- Job: a thumb slide that stops a bayonet-mounted steel guard from turning under an air filter's body.
- Datum: the body's lower face; depths run down, and radii are from the common axis.
- Body: a gap 19 mm wide and 3 mm deep, out to 25.3 mm radius, stands above the slide when the guard is locked. The body's front face is at 26.5 mm.
- Guard: 22.5 mm outside radius, 1.5 mm wall. Two slots 2.5 mm wide, 6.75 mm either side of centre, run from 2.8 to 28.3 mm deep. A central slot 2.5 mm wide runs from 16.8 to 24.7 mm, and one 5 mm wide from 1 to 15 mm.
- In the 5 mm slot stands a spring: 3.4 mm outside, 14.5 mm free, 0.75 N/mm, 5.2 mm solid.
- Behind the wall, a bowl of 19.5 mm radius is fitted later.
- Fitted without tools or screws; thumb force under 10 N.
- −5 to 60 °C, oily hands; 100,000 a year.

Snap arms, sliding faces and a thumb grip in one piece suit moulded acetal, which is springy and needs no grease.

A tongue 18.2 mm wide rises 2.5 mm into the body's gap and blocks the turn. The slide moves 4.5 mm, so the tongue clears the body by 2 mm.

On the back, a nose in the 5 mm slot rests on the spring and stops against the slot's top. It leaves the spring 11 mm long, so the force runs from 2.6 N to 6 N at full travel, when the spring is 6.5 mm long and still clear of solid. A peg in the central slot ends the downward stroke.

Two arms, 1.2 mm thick and 8 mm long, pass the side slots. Their barbs reach 0.8 mm behind the wall. Snapping in strains the arms by about 4%, which acetal takes for a single fitting.

The thumb pad stands 2 mm proud of the body's face, with a hollowed edge to push on. Sunk arrows show the order: down, then turn either way.

CAD program (CadQuery, mm):

```python
"""Latch. Drawn about the guard's axis. Its tongue stands in a gap of the body's mouth."""

import math

import cadquery as cq

HALF = 26.5
BOTTOM_Z = -27
GAP_W = 19
LEDGE_Z = -24
GROOVE_R = 24.9
GUARD_R = 22.5
LATCH_W = 15.6
LATCH_L = 20.2
LATCH_PAD = 2
LATCH_PAD_L = 5.2
NOSE = (1, 4)
SPRING_SLOT_W = 5
PEG = (2.2, 3.2)
ARM_TIP, ARM_ROOT, ARM_T, ARM_BACK, ARM_GAP = -4, -12, 1.2, 18.6, (21, 22)
BARB, BARB_Y = (1, 2), 19.35  # proud, long


def rounded(width, height, radius):
    """A rectangle with rounded corners."""
    return cq.Sketch().rect(width, height).vertices().fillet(radius)


w, ceiling, (proud, barb_l) = LATCH_W / 2, HALF - 2.3, BARB
latch = (
    cq.Workplane("XZ", origin=(0, -20, -LATCH_L / 2))
    .placeSketch(rounded(LATCH_W + 0.1, LATCH_L, 0.8))
    .extrude(HALF + LATCH_PAD - 20, taper=2)
)

# leaves the thumb pad, with its hollow edge
pad_z = LATCH_PAD_L + 1.5 - LATCH_L
flare = LATCH_PAD * math.tan(math.radians(20))
above_pad = (
    cq.Workplane("YZ")
    .polyline([(-HALF, pad_z), (-HALF - LATCH_PAD, pad_z - flare), (-HALF - LATCH_PAD, 0), (-HALF, 0)])
    .close()
    .extrude(LATCH_W, both=True)
)
hollow_edge = cq.Solid.makeCone(
    9, 9 + flare, LATCH_PAD, pnt=cq.Vector(0, -HALF, LATCH_PAD_L - LATCH_L + 9), dir=cq.Vector(0, -1, 0)
)
latch = latch.cut(above_pad).cut(cq.Workplane(obj=hollow_edge))

# tongue
tongue_h = LEDGE_Z - BOTTOM_Z + 0.7
tongue = (
    cq.Workplane("XY", origin=(0, 0, -1.2))
    .circle(GROOVE_R - 0.1)
    .extrude(tongue_h)
    .intersect(
        cq.Workplane("XY", origin=(0, -2 * HALF, -1.2))
        .box(GAP_W - 0.8, 2 * HALF, tongue_h, centered=(True, False, False))
    )
)
latch = latch.union(tongue).cut(cq.Workplane("XY").cylinder(3 * LATCH_L, GUARD_R + 0.2))

# hollow back
spread = 2 * 5 * math.tan(math.radians(1))
hollow = (
    cq.Workplane("XZ", origin=(0, 5 - ceiling, -1.6 - (LATCH_L - 3.4) / 2))
    .rect(LATCH_W - 2.6 + spread, LATCH_L - 3.4 + spread)
    .extrude(5, taper=1)
)
pockets = (
    cq.Workplane("XZ", origin=(0, -ceiling, 0))
    .pushPoints([(3.6, 3.1 - LATCH_L), (-3.6, 3.1 - LATCH_L)])
    .rect(4.4, 2.4)
    .extrude(LATCH_PAD, taper=3)
)
latch = latch.cut(hollow).cut(pockets)

# spring nose and stop peg
nose = (
    cq.Workplane("XZ", origin=(0, -ceiling, -sum(NOSE) / 2))
    .placeSketch(rounded(SPRING_SLOT_W - 0.5, NOSE[1] - NOSE[0], 0.8))
    .extrude(-4, taper=0.5)
)
peg = (
    cq.Workplane("XZ", origin=(0, -ceiling, PEG[1] / 2 - LATCH_L))
    .slot2D(PEG[1], PEG[0], 90)
    .extrude(-4, taper=0.5)
)
latch = latch.union(nose).union(peg)

for side in (1, -1):  # barbed arms that snap through the guard's slots
    arm = (
        cq.Workplane("XY", origin=(side * (w - ARM_T / 2), -ARM_GAP[1] - 0.5, ARM_ROOT - 2.5))
        .box(ARM_T, ARM_GAP[1] + 0.5 - ARM_BACK, ARM_TIP - ARM_ROOT + 2.5, centered=(True, False, False))
    )
    gap = (
        cq.Workplane("XY", origin=(side * w, -ARM_GAP[1], ARM_ROOT))
        .box(4, ARM_GAP[1] - ARM_GAP[0], ARM_TIP - ARM_ROOT, centered=(True, False, False))
    )
    barb = [(w - ARM_T, ARM_BACK), (w, BARB_Y), (w + proud, BARB_Y - 0.45), (w + proud, BARB_Y - 0.75), (w, ARM_BACK - 0.6)]  # lies along the guard's wall
    hook = (
        cq.Workplane("XY", origin=(0, 0, ARM_TIP - barb_l))
        .polyline([(side * x, -y) for x, y in barb])
        .close()
        .extrude(barb_l)
    )
    latch = latch.union(arm).cut(gap).union(hook)

# arrows: down, then either way
for x, z, turn, length in ((0, -12, -90, 8.5), (5, -4.5, 0, 3.6), (-5, -4.5, 180, 3.6)):
    arrow = (
        cq.Workplane("XZ", origin=(x, -HALF, z))
        .transformed(rotate=(0, 0, turn))
        .polyline([(0, 0), (-2, 1.3), (-2, 0.5), (-length, 0.5), (-length, -0.5), (-2, -0.5), (-2, -1.3)])
        .close()
        .extrude(-0.25)
    )
    latch = latch.cut(arrow)

dimple = cq.Workplane("XZ", origin=(0, -HALF - LATCH_PAD, 2 - LATCH_L)).circle(1.1).extrude(-0.25)
latch = latch.cut(dimple)

result = latch
```
